Design the upper body of a toy mouse, 200,000 a year. It gives the toy its furry look, with paws, and holds the trim against a 70 N pull on each piece. A sprayed adhesive and short fibre will cover it.

Datum: nose tip x = 0, centre line y = 0, floor z = 0.

- Chassis: joint at z = 17. The skin's half width there is 7.7 at x = 7, 27 at x = 45, 35 at x = 114 and 24.5 at x = 140; the rump ends at x = 150. The chassis's rim lies 1 inside this outline; a locating lip stands 1.2 high, 1.85 inside the same outline.
- Three 2.2 mm thread-forming screws from below, at (19, 0) and (138, ±10). The chassis's towers end at z = 19 and 33; the screws reach 6.4 further.
- Eye stems, 2.4 mm: (26, ±10.6, 34.8), along (-0.71, ±0.42, 0.57).
- Ear stems, 5.6 x 2.8: (47.8, ±12.1, 46), along (-0.13, ±0.35, 0.93).
- Nose peg, 4.4 x 3.6, centred on the joint; its flange, 7.8 x 6.6, bears forward at x = 9.
- Tail neck, 4.2 wide and 4.8 high: (149.1, 0, 27.6), tilted 10°; its flange, 9.6 x 8.8, bears 2.4 further in, and a tongue of the chassis stands below the neck.
- Contents reach z = 42; an aerial wire reaches 60 near x = 116.

At this volume a moulded ABS shell is the natural choice: it is stiff, takes adhesive and can carry every mounting in one shot. I want one straight pull, so each section widens towards the joint, with 1.5° of draft on the skin.

The wall is 1.6 mm. Fur grooves are at most 0.55 deep, which leaves about 1 mm, and they fade on the steep flanks where they would lock the mould. The paws are hollow domes that hang below the joint to z = 14.

The eye and ear holes are formed where cavity and core meet, so they need no slides. Flat seats behind them give the staked stems an even bearing. The tail's slot is open to the rim: the neck slides in without being squeezed, and the chassis closes it. The nose's hole is split at the joint in the same way.

Three 4.8 mm posts with 1.8 mm pilots take the screws.

The part in build123d (millimetres):

```python
"""Shell."""

import math
from bisect import bisect
from functools import cache
from itertools import accumulate
from build123d import *

DRAFT = 0.6  # degrees, on hidden walls, ribs and posts
SHUT = 3  # degrees, on slots and windows where a mould's halves shut on each other
LEAN = math.tan(math.radians(1.5))  # draft of the skin
LEFT = (0, -1, 0)
RIGHT = (0, 1, 0)
AFT = (1, 0, 0)
SEAM, BELLY = 17, 3.2  # heights of the joint between shell and chassis, and of the flat belly
WALL = 1.6
SNOUT_X, RUMP_X = 4, 150
ROWS = [(7, 7.7, 24.5, 9.8), (12, 10.9, 27.6, 6.1), (18, 13.2, 30.5, 3.7), (24, 17.1, 35.7, 2.1), (30, 21.7, 41.8, 0.9), (37, 25.4, 46.2, 0.2), (45, 27.2, 48.2, -0.2),
        (53, 27.1, 50, -0.3), (61, 28.7, 54, -0.2), (72, 30.5, 59.4, 0.1), (86, 32.1, 64.8, 0.6), (100, 33.1, 67.8, 0.9), (114, 33.3, 67.1, 0.7),
        (128, 31.5, 61.9, 0.8), (140, 24.5, 49.9, 3.2)]
BACK_FULL = [(12, 2.4), (25, 2.55), (38, 2.45), (55, 2.4), (110, 2.15)]  # x, fullness of the section: 2 is an ellipse
KEEL_FULL = [(20, 2.55), (45, 2.45), (90, 2.3), (118, 2.7)]
FORELEG = (59.3, 6.8, 5.3, 44)  # swelling: x, half length, how far it stands out, height at which it dies away
CHEEK_CREASE = (52.6, 4.5, -1.2, 54)
HAUNCH = (117, 17, 1.8, 55)
FUR_COUNT = 36
FUR_DEPTH = 0.55
PAW_Z = 14  # soles
FORE_PAW = [(43, 22), (41, 24), (40.3, 26.2), (40.9, 27.8), (40.6, 29.5), (41.5, 31.2), (42.9, 32.1), (43.8, 33.5), (46.2, 34.5), (51, 34.6), (57, 34.9), (62.9, 34.7),
            (66.7, 31.8), (66.8, 26.4), (62, 21), (50, 19.5)]
HIND_PAW = [(97, 30), (94.8, 33), (93.9, 36), (94.6, 38.1), (94.9, 40.3), (96.6, 42.1), (98.4, 42.7), (100.3, 43.6), (104, 43.9), (108, 42.8), (112, 41), (119, 38), (124, 34.6),
            (126, 29.5), (120, 25), (104, 25)]
PAWS = [(FORE_PAW, (52, 25.5, 22.2)), (HIND_PAW, (105, 31.5, 22.8))]  # where each paw's dome peaks, inside the body
EYE_D, EYE_AT, EYE_WAY = 5.2, (26, 10.6, 34.8), (-0.71, 0.42, 0.57)
EYE_HOLE = 2.5
EYE_SEAT = 0.6
EYE_GRIP = 1.2
EAR_FOOT = 7.8
EAR_AT, EAR_UP, EAR_FACES = (50.9, 14.7, 52), (5, 2.7, 5.9), (-0.79, 0.17, 0.59)
EAR_STEM, EAR_RAKE, EAR_GRIP, EAR_SEAT_D = (5.6, 2.8), 45, 2.2, 8.6
NOSE_PEG = (4.4, 3.6)
NOSE_PEG_L = 5
TAIL_ROOT, TAIL_TILT = (149.1, 27.6), 10  # the rump leans forward there
TAIL_NECK = (4.2, 4.8)
TAIL_NECK_L = 2.4
TRIM_PLAY = 0.06
SCREW_L = 8
PILOT_D = 1.8
POST_D = 4.8
SHELL_SCREWS = [(19, 0, 19), (138, 10, 33), (138, -10, 33)]  # x, y, and where tower and post meet


def slope(height, degrees=DRAFT):
    return abs(height) * math.tan(math.radians(degrees))


def block(x, y, z, draft=DRAFT):
    """A rib, wall or pocket of the sizes x, y at z[0], narrowing toward z[1]; a negative draft widens it."""
    length, width, high, up = x[1] - x[0], y[1] - y[0], abs(z[1] - z[0]), z[1] > z[0]
    s = slope(high, abs(draft)) * math.copysign(1, draft)
    corner = Plane((x[0], y[up], z[0]), x_dir=AFT, z_dir=LEFT if up else RIGHT)
    return Solid.make_wedge(length, high, width, s, s, length - s, width - s, corner)


def across(x, z, y, draft=DRAFT):
    """As block, for what is drawn from its mould along y."""
    return Rot(90, 0, 0) * block(x, z, (-y[0], -y[1]), draft)


def post(x, y, z, d, draft=DRAFT):
    """A round post or hole of diameter d at z[0], narrowing toward z[1]; a negative draft widens it."""
    at, high = Plane((x, y, z[0]), z_dir=(0, 0, z[1] - z[0])), abs(z[1] - z[0])
    if not draft:
        return Solid.make_cylinder(d / 2, high, at)
    return Solid.make_cone(d / 2, d / 2 - slope(high, abs(draft)) * math.copysign(1, draft), high, at)


def pilot(x, y, top, depth=SCREW_L):
    """The hole of a thread-forming screw, with its lead-in; a negative depth runs upward."""
    return [post(x, y, (top, top - depth), PILOT_D), post(x, y, (top, top - math.copysign(0.4, depth)), PILOT_D + 0.6, 42)]


def lookup(table, x):
    k = min(max(bisect(table, (x,)), 1), len(table) - 1)
    (a, u), (b, v) = table[k - 1], table[k]
    return u + (v - u) * min(max((x - a) / (b - a), 0), 1)


@cache
def contour(column, inset):
    """Half width (1), back (2) or keel (3), measured from the seam, along x and set in by inset."""
    turn = lambda x: math.acos(1 - 2 * (x - SNOUT_X) / (RUMP_X - SNOUT_X))
    knots = [(0, 0), *((turn(row[0]), row[1] if column == 1 else abs(row[column] - SEAM)) for row in ROWS), (math.pi, 0)]
    curve = Edge.make_spline(knots, parameters=[t for t, _ in knots]).geom_adaptor()
    line = [Vector(SNOUT_X + (RUMP_X - SNOUT_X) * (1 - math.cos(t)) / 2, curve.Value(t).Y()) for t in (k * math.pi / 600 for k in range(601))]
    inner = [p + (b - a).normalized().rotate(Axis.Z, -90) * inset for a, p, b in zip(line, line[1:], line[2:])]
    return sorted((p.X, p.Y) for p in inner)


def swelling(size, x, z, inset=0):
    middle, half, out, top = size
    along, up = abs(x - middle) / (half - math.copysign(inset, out)), max(z - SEAM, 0) / (top - SEAM)
    return out * (1 - along**3) ** 2 * (1 - up**3) ** 2 if along < 1 and up < 1 else 0


def stations(inset, step):
    """Places along x, step apart over the back."""
    line = [p for p in contour(2, inset) if lookup(contour(1, inset), p[0]) > 1.2]
    run = [0, *accumulate(math.dist(a, b) for a, b in zip(line, line[1:]))]
    count = round(run[-1] / step)
    return [lookup(list(zip(run, (x for x, _ in line))), run[-1] * k / count) for k in range(count + 1)]


def groove(number, x, pitch):
    """Depth of a fur groove, 0 to 1: it comes and goes in strokes, and thins out where the grooves crowd."""
    stroke = 0.75 + 0.6 * math.sin(x / (2.6 + number % 5 * 0.45) + 2.4 * number)
    room = pitch * (4 if number % 4 == 0 else 2 if number % 2 == 0 else 1)
    return min(max(stroke, 0), 1) * min(max((room - 0.9) / 0.5, 0), 1)


def flank(x, inset, up, base, count, furred, side):
    """Half a section as (y, height over base), from the crown to the seam. It always widens toward the seam, so the mould lets go."""
    half = lookup(contour(1, inset), x)
    high = lookup(contour(2 if up > 0 else 3, inset), x) + abs(base - SEAM)
    power = 2 / lookup(BACK_FULL if up > 0 else KEEL_FULL, x)
    fine = []
    for k in range(161):
        across, rise = math.sin(k * math.pi / 320) ** power, high * math.sin((160 - k) * math.pi / 320) ** power
        z = base + rise if up > 0 else SEAM
        fine.append((across * (half + swelling(HAUNCH, x, z) + (up > 0) * sum(swelling(size, x, z, inset) for size in (FORELEG, CHEEK_CREASE))), rise))
    run = [0, *accumulate(math.dist(a, b) for a, b in zip(fine, fine[1:]))]
    ys, zs, step = list(zip(run, (p[0] for p in fine))), list(zip(run, (p[1] for p in fine))), run[-1] / count
    points = []
    for k in range(count + 1):
        number = side * k // 3
        s = step * (k + furred * 0.45 * math.sin(math.pi * k / count) * math.sin(x / 5 + 0.2 * side * k))
        y, z = lookup(ys, s), lookup(zs, s)
        if furred and k % 3 == 0 and k < count:
            way = Vector(lookup(ys, s + 0.1) - lookup(ys, s - 0.1), lookup(zs, s + 0.1) - lookup(zs, s - 0.1)).normalized()
            deep = min(FUR_DEPTH, 1.5 * step, 1.5 * step * way.X / max(-way.Y, 0.01)) * groove(number, x, 3 * step) * min((RUMP_X - x) / 8, 1)
            deep *= min(max(base + up * z - BELLY - 2, 0) / 2, 1)  # the belly is smooth
            deep *= min(max(math.dist((x, y, base + up * z), EYE_AT) - EYE_D, 0) / 1.5, 1)  # and so is the rim of each eye
            y, z = y + way.Y * deep, z - way.X * deep
        points.append((y, z))
    for k in range(count - 1, 0, -1):
        points[k] = (min(points[k][0], points[k + 1][0] - LEAN * abs(points[k][1] - points[k + 1][1]) - 0.002), points[k][1])
    return points


@cache
def hide(up, inset=0.0, past=0.0, grooves=0):
    """The body above (up = 1) or below (-1) the seam, set in by inset and reaching past the seam by past."""
    base, count, sections = SEAM - up * past, 3 * grooves or 14, []
    for x in stations(inset, 2.0 if up > 0 else 3.2):
        left, right = (flank(x, inset, up, base, count, bool(grooves), side) for side in (-1, 1))
        poles = [(x, -y, base + up * z) for y, z in left[:0:-1]] + [(x, y, base + up * z) for y, z in right]
        if grooves and up > 0:  # one face from groove to groove
            ring = [Vector(poles[0]) * 2 - poles[1], *poles, Vector(poles[-1]) * 2 - poles[-2]]
            arch = [Edge.make_bspline(ring[k:k + 6], list(range(10)), 3) for k in range(0, 2 * count, 3)]
        else:
            spans = len(poles) - 3
            arch = [Edge.make_bspline(poles, [0] * 3 + [k / spans for k in range(spans + 1)] + [1] * 3, 3)]
        sections.append(Wire([*arch, Edge.make_line(poles[-1], poles[0])]))
    return Solid.make_loft(sections)


def seam_line(inset, z, out=0.0):
    """The outline at the seam, set in by inset, at the height z; out moves it outward again, point by point."""
    half = [(x, lookup(contour(1, inset), x) + swelling(HAUNCH, x, SEAM)) for x in stations(inset, 3.2)]
    half = set_in(half + [(x, -y) for x, y in half[::-1]], -out)[:len(half)]
    edges = [Edge.make_spline([(x, side * y, z) for x, y in half]) for side in (1, -1)]
    return Wire(edges + [Edge.make_line(edges[0] @ k, edges[1] @ k) for k in (0, 1)])


def seam_plate(inset, z):
    """That outline as a plate between the heights z."""
    return Solid.extrude(Face(seam_line(inset, z[0])), (0, 0, z[1] - z[0]))


def loop(points, z):
    return Wire([Edge.make_spline([(x, y, z) for x, y in points], periodic=True, parameters=list(range(len(points) + 1)))])


def set_in(points, inset):
    """A closed outline moved inward by inset."""
    ring = [Vector(p) for p in points]
    hand = math.copysign(90, sum(a.cross(b).Z for a, b in zip(ring, ring[1:] + ring[:1])))
    moved = [p + ((b - p).normalized() + (p - a).normalized()).normalized().rotate(Axis.Z, hand) * inset for a, p, b in zip(ring[-1:] + ring, ring, ring[1:] + ring[:1])]
    return [(p.X, p.Y) for p in moved]


def paw(outline, top, side, inset=0.0):
    """A dome on the paw's outline; with inset, the room under it, which has no toes."""
    x0, y0, z1 = top
    if inset:
        outline = set_in([((a[0] + b[0]) / 2, (a[1] + b[1]) / 2) for a, b in zip(outline, outline[1:] + outline[:1])], inset)
    z0 = PAW_Z - bool(inset)
    layers = [(math.cos(t) ** 0.8 - 0.04 * math.sin(t), z0 + (z1 - inset - z0) * math.sin(t)) for t in (math.radians(a) for a in range(0, 81, 10))]
    return Solid.make_loft([loop([(x0 + (x - x0) * f, side * (y0 + (y - y0) * f)) for x, y in outline], z) for f, z in layers])


def sided(v, side):
    return Vector(v[0], side * v[1], v[2])


def eye_place(side):
    return Plane(sided(EYE_AT, side), x_dir=sided(EYE_WAY, side).cross(Vector(0, 0, 1)), z_dir=sided(EYE_WAY, side)).location


def ear_place(side):
    """The dish's rim lies in XY and opens to +Z, with its foot at -Y."""
    faces = sided(EAR_FACES, side).normalized()
    return Plane(sided(EAR_AT, side), x_dir=sided(EAR_UP, side).cross(faces), z_dir=faces).location


EAR_SEAT = Pos(0, -EAR_FOOT + 0.7, -1.55) * Rot(-EAR_RAKE, 0, 0)  # the ear's shoulder, with the stem along -Z
TAIL_PLACE = Pos(TAIL_ROOT[0], 0, TAIL_ROOT[1]) * Rot(0, -TAIL_TILT, 0) * Plane.YZ.location  # the tail's shoulder, with the neck along -Z
NOSE_SEAT = SNOUT_X + NOSE_PEG_L


def oblong(size, z, more=0.0, narrow=0.0):
    """A stem or hole with rounded corners, along z."""
    ends = [Wire.make_polygon([(a * (size[0] / 2 + k), b * (size[1] / 2 + k), h) for a, b in ((1, 1), (-1, 1), (-1, -1), (1, -1))]) for k, h in ((more, z[0]), (more - narrow, z[1]))]
    return Solid.make_loft([w.fillet_2d(0.5, w.vertices()) for w in ends], ruled=True)


def eye_hole():
    return oblong((EYE_HOLE, EYE_HOLE), (-EYE_SEAT, -EYE_SEAT - EYE_GRIP))


def eye_socket():
    return eye_hole().fuse(post(0, 0, (-EYE_SEAT, 1.6), EYE_D + 0.1, -56))  # a dimple so flat that it draws with the cavity


def ear_hole():
    return oblong(EAR_STEM, (0, -EAR_GRIP), TRIM_PLAY)


def ear_socket():
    return ear_hole().fuse(post(0, 0, (0, 3), EAR_SEAT_D, -25))


def tail_slot():
    """Open toward the rim, so that the neck slides in and nothing is squeezed."""
    x, top = (size / 2 + TRIM_PLAY for size in TAIL_NECK)
    return TAIL_PLACE * across((-x, x), (-TAIL_NECK_L - 1.5, 2), (top, -15), -SHUT)


def nose_notch(way):
    """Half of the peg's hole, in the shell (way = 1) or the chassis (-1)."""
    y, z = (size / 2 + TRIM_PLAY for size in NOSE_PEG)
    return block((SNOUT_X - 2, NOSE_SEAT + 0.4), (-y, y), (SEAM + way * z, SEAM - way * 4), -SHUT)


def shell_room(inset=WALL):
    rooms = [paw(outline, top, side, inset) for side in (1, -1) for outline, top in PAWS]
    return [hide(1, inset, 0.6), *rooms]


def shell_insides():
    """Screw posts, the wall that holds the nose, and the flat seats behind eyes, ears and tail."""
    parts = [block((NOSE_SEAT - 1.2, NOSE_SEAT), (-10, 10), (SEAM - 1, SEAM + 12), -DRAFT), TAIL_PLACE * block((-14, 14), (-14, 14), (-TAIL_NECK_L, 0), 0)]
    for x, y, z in SHELL_SCREWS:
        top = SEAM + lookup(contour(2, WALL), x)
        parts.append(post(x, y, (z, top + 6), POST_D, -DRAFT).cut(*pilot(x, y, z, -min(top - z - 1.5, 12))))
    for side in (1, -1):
        parts.append(eye_place(side) * post(0, 0, (-EYE_SEAT - EYE_GRIP, -EYE_SEAT - EYE_GRIP + 1.1), EYE_D + 1.6, -60))
        parts.append(ear_place(side) * EAR_SEAT * post(0, 0, (-EAR_GRIP, -EAR_GRIP + 1.7), EAR_SEAT_D + 1.4, -45))
    return parts


@cache
def shell_paws():
    return [paw(outline, top, side).cut(seam_plate(0.45, (PAW_Z - 1, SEAM))) for side in (1, -1) for outline, top in PAWS]


@cache
def shell_outside():
    return hide(1, grooves=FUR_COUNT).fuse(*shell_paws())


def shell_sockets():
    eyes, ears = [eye_place(side) * eye_socket() for side in (1, -1)], [ear_place(side) * EAR_SEAT * ear_socket() for side in (1, -1)]
    return [*eyes, *ears]


@cache
def make_shell():
    with BuildPart() as room:
        add(shell_room(), clean=False)
        add(shell_insides(), mode=Mode.SUBTRACT, clean=False)
    with BuildPart() as shell:
        add(shell_outside(), clean=False)
        add(room.part, mode=Mode.SUBTRACT, clean=False)
        add([*shell_sockets(), nose_notch(1), tail_slot()], mode=Mode.SUBTRACT, clean=False)
    return shell.part


result = make_shell()
```
